This plate closes the underside of the robot's inner arm and carries a tray clamp below it. 60 a year.

Datums are the carriage plate's front and the arm's centreline. The arm's two side walls are 10 mm thick, with their outsides 290 mm apart, and they stand on the plate. The clamp hangs from two 50 mm tubes at ±115 mm, by M10 screws 173 and 333 mm out. The screws come from below, through the tubes' upper walls. Clamp and tray weigh about 55 kg; take 2 g.

The plate is also the arm's lower chord. The arm's moment is 1.9 kN m standing still, over a depth of about 360 mm. The elbow's axis is 493 mm out. Its grease nipple and drain plug lie within 15 mm of that axis and must be reached from below.

Reach from below sets the length. The plate stops 438 mm out, 55 mm short of the elbow's axis, so that a grease gun and a key get to the nipple and the drain plug. It still runs 105 mm past the outer clamp screws.

It is S235, 12 mm thick, laser-cut to 290 x 438 mm and as wide as the arm, so the side walls stand on it and are welded along their length. As a lower chord it is hardly loaded: 1.9 kN m over 360 mm is 5.3 kN, or 1.5 MPa.

The thickness comes from the threads. Four M10 are tapped straight into the plate, with eight turns each, so no nuts are needed inside the closed arm. Clamp and tray at 2 g pull with 1.1 kN in all. The threads are cut after welding, from below.

The model, in FreeCAD:

```python
"""Arm floor."""

import FreeCAD as App
import Part
from FreeCAD import Vector

SIDES = (-1, 1)
GRIND = 0.5  # comes off a seating face
SEAT_PLATE = 20 - GRIND
COLUMN = 300
FACE = COLUMN / 2
RAIL_30_HIGH = 42  # profile rail 30, flanged block
SEAT_T = 16 - GRIND
SEAT_FACE = FACE + SEAT_T
BLOCK_FACE = SEAT_FACE + RAIL_30_HIGH
CARRIAGE_FACE = BLOCK_FACE + SEAT_PLATE
ARM_W = 290
FLOOR_T = 12
FLOOR_END = 665
TRAY_BEAM_X = 115
TRAY_SCREW_Y = (-400, -560)

TRAY_SCREWS = [(s * TRAY_BEAM_X, y) for s in SIDES for y in TRAY_SCREW_Y]

length = FLOOR_END - CARRIAGE_FACE
floor = Part.makeBox(ARM_W, length, FLOOR_T, Vector(-ARM_W / 2, -length, 0))
holes = [Part.makeCylinder(10 / 2, FLOOR_T + 2, Vector(x, y + CARRIAGE_FACE, -1)) for x, y in TRAY_SCREWS]
floor = floor.cut(holes)

result = floor
Part.show(result)
```
